Two water nozzles, one on each side of a cart, are bent from stainless tube of 16 mm diameter. Each needs a mount that is fixed to the tube for good and can be unbolted from the cart.

Datum: the tube's axis where it passes through the mount.

- Both supports offer a flat upright face, square to the tube, with two M6 bolts 40 mm apart on a level line.
- On the right the bolts are 57 mm above the axis, on the left 57 mm below. One part should suit both.
- The steel tube ends up to 81 mm outside the mount. Someone may step on it with 100 N.
- It is always wet, sometimes with medicine, and stands in ammonia.

Make it for 240 a year.

Since the tube is stainless and always wet, the mount is 304 too, and the two are welded together. A flat plate is all the supports ask for, so it is laser-cut from 5 mm sheet with no bends.

The tube passes through a 16.3 mm hole. The two 6.6 mm bolt holes lie 57 mm from it, 20 mm either side of the middle. The outline is symmetrical, so the plate turned upside down fits the left side.

It is 70 mm wide at the bolts and narrows to 36 mm at the tube's end, where less metal is needed. The weakest section is at the tube's axis: 48.8 − 16.3 = 32.5 mm of width. There 100 N × 81 mm gives 8100 / (32.5 × 5² / 6) = 60 MPa, which 304 carries easily. All corners are rounded 4 mm.

The part in FreeCAD (millimetres):

```python
"""Nozzle plate."""

import FreeCAD as App
import Part
from FreeCAD import Vector

CLEAR = {3: 3.4, 4: 4.5, 5: 5.5, 6: 6.6, 8: 9, 10: 11, 12: 12.5}  # clearance holes


def grid(us, vs):
    return [(u, v) for u in us for v in vs]


def both(size):
    return (-size, size)


LOW_Z = 342
NOZZLE_Z = 285
NOZZLE_D = 16
NOZZLE_SCREW_YS = both(20)
NOZZLE_PLATE_W, NOZZLE_PLATE_T = 70, 5


def outline(points):
    corners = [Vector(0, y, z) for y, z in points]
    return Part.Face(Part.makePolygon(corners + corners[:1]))


def holes(points, d, depth):
    return [Part.makeCylinder(d / 2, depth + 2, Vector(-1, y, z), Vector(1, 0, 0)) for y, z in points]


half, bolts = NOZZLE_PLATE_W / 2, LOW_Z - NOZZLE_Z
profile = outline([(-18, -18), (18, -18), (half, 30), (half, bolts + 12), (-half, bolts + 12), (-half, 30)])
plate = profile.extrude(Vector(NOZZLE_PLATE_T, 0, 0))
# the corner edges run through the thickness
plate = plate.makeFillet(4, [e for e in plate.Edges if e.BoundBox.XLength > NOZZLE_PLATE_T / 2])
plate = plate.cut(holes([(0, 0)], NOZZLE_D + 0.3, NOZZLE_PLATE_T))
plate = plate.cut(holes(grid(NOZZLE_SCREW_YS, [bolts]), CLEAR[6], NOZZLE_PLATE_T))

result = plate
Part.show(result)
```
